A 2.2 kg touch screen, 376 x 248 mm, has to tilt on top of a fixed mast. Design the piece between them.
- Screen back: four M4 threads, 8 deep, on a 75 mm square (VESA 75). The square's middle is 8 mm below the screen's. Screens with a 50 mm square should fit too.
- Mast head: a flat vertical face on the screen's centre line. The tilt axis is square to it, 30 mm behind the screen's back at the middle of the screw square. Down the mast the face ends at a step, 20 mm from the axis, where the head is its full 32 mm round. With the screen at rest, 27 degrees from level, the mast runs back from it 31 degrees off square, towards the top edge.
- An M8 stud with a hand knob runs along that axis and clamps the joint.
- A 6 mm steel pin stands 3.5 mm out of the flat face, 11 mm from the axis and, at rest, straight towards the screen's bottom edge. It must end the tilt at 8 degrees one way (steeper) and 25 the other (flatter).
- Somebody may push any edge of the screen with 150 N.
- 100 a year.

Plate and lug in one piece avoid a joint right where the push bends it, and at 100 a year milling from a block of 6061 needs no tool of its own.

The plate is 92 mm square and 5 thick, with holes for both screw squares; its edges are hollowed to a 70 mm waist. The lug is 12 x 34 mm and lies wholly on one side of the centre line, so its face meets the mast head there. A push on the screen's side edge, 188 mm out, makes 28 N m. Across the lug's thin direction that is 35 MPa, and about 55 where the stud's hole and the tilt slot cut into it.

The tilt stop is an arc-shaped slot in the lug's face, 6.2 mm wide and 4 deep, so the pin doesn't touch its floor. At the top edge 150 N x 132 mm puts 1.8 kN on the pin, or 86 MPa on the slot's end, which 6061-T6 bears. An 8.2 mm hole takes the stud.

The lug's end corner on the side away from the slot has a 2 mm chamfer across the lug's whole thickness, to clear the mast head. A square corner there is 20.2 mm from the axis and the head's step only 20, so it strikes at about 17 degrees and the screen never gets to 25. With the chamfer the lug reaches 19.2 mm, which leaves a gap of 0.8 mm.

The part in OpenSCAD (millimetres):

```openscad
// Screen bracket. The origin is the middle of the screen's front: z points out of it, y to its bottom edge. The screen's back is at HUMP_Z.

$fn = 96;
eps = 0.01;

HUMP_Z = -40;
VESA = 75;
VESA_Y = 8;
PIVOT_Z = -70;
VESA_PLATE = 92;
VESA_CORNER = 8;
VESA_T = 5;
LUG = [12, 34];
// the bracket's hollow edges, and its holes for VESA 50
VESA_WAIST = 70;
VESA_ARC = 45;
VESA_SMALL = 50;
LUG_END = PIVOT_Z - 11;
LUG_BEVEL = 2;  // on the end corner that swings past the step of the mast head
TILT_RANGE = [-8, 25];
TILT_PIN = [6, 11];  // the stop pin's diameter and its radius from the pivot
TILT_SLOT = 4;
M4_CLEARANCE = 4.5;
PIVOT_HOLE = 8.2;

function bolt_square(x, y) = [for (sx = [-1, 1], sy = [-1, 1]) [sx * x / 2, sy * y / 2]];

// The points of an arc, without its last one.
function arc(centre, r, from, to, n = 48) =
    [for (i = [0 : n - 1]) let (a = from + (to - from) * i / n) centre + r * [cos(a), sin(a)]];

VESA_HOLES = concat(bolt_square(VESA, VESA), bolt_square(VESA_SMALL, VESA_SMALL));

module rod(d, z0, z1) {
    translate([0, 0, z0]) cylinder(d = d, h = z1 - z0);
}

module holes(points, d, z0, z1) {
    for (p = points) translate(p) rod(d, z0 - eps, z1 + eps);
}

module on_tilt_axis() {
    translate([0, VESA_Y, PIVOT_Z]) rotate([0, 90, 0]) children();
}

// The arc that the stop pin runs in, seen along the pivot.
module tilt_slot() {
    r = TILT_PIN[1];
    w = (TILT_PIN[0] + 0.2) / 2;
    a0 = 90 - TILT_RANGE[1];
    a1 = 90 - TILT_RANGE[0];
    polygon(concat(
        arc([0, 0], r + w, a0, a1),
        arc(r * [cos(a1), sin(a1)], w, a1, a1 + 180),
        arc([0, 0], r - w, a1, a0),
        arc(r * [cos(a0), sin(a0)], w, a0 + 180, a0 + 360)
    ));
}

module vesa_plan() {
    difference() {
        offset(r = VESA_CORNER) square(VESA_PLATE - 2 * VESA_CORNER, center = true);
        for (a = [0 : 90 : 270])
            rotate(a) translate([VESA_WAIST / 2 + VESA_ARC, 0]) circle(VESA_ARC, $fn = 360);
    }
}

module lug() {
    y0 = VESA_Y - LUG[1] / 2;
    y1 = VESA_Y + LUG[1] / 2;
    top = HUMP_Z - VESA_T + 1;  // runs into the plate
    rotate([90, 0, 90]) linear_extrude(LUG[0]) polygon([
        [y0 + LUG_BEVEL, LUG_END],
        [y1, LUG_END],
        [y1, top],
        [y0, top],
        [y0, LUG_END + LUG_BEVEL]
    ]);
}

module bracket() {
    difference() {
        union() {
            translate([0, VESA_Y, HUMP_Z - VESA_T]) linear_extrude(VESA_T) vesa_plan();
            lug();
        }
        translate([0, VESA_Y, 0]) holes(VESA_HOLES, M4_CLEARANCE, HUMP_Z - VESA_T, HUMP_Z);
        on_tilt_axis() {
            rod(PIVOT_HOLE, -eps, LUG[0] + eps);
            translate([0, 0, -eps]) linear_extrude(TILT_SLOT + eps) tilt_slot();
        }
    }
}

bracket();
```
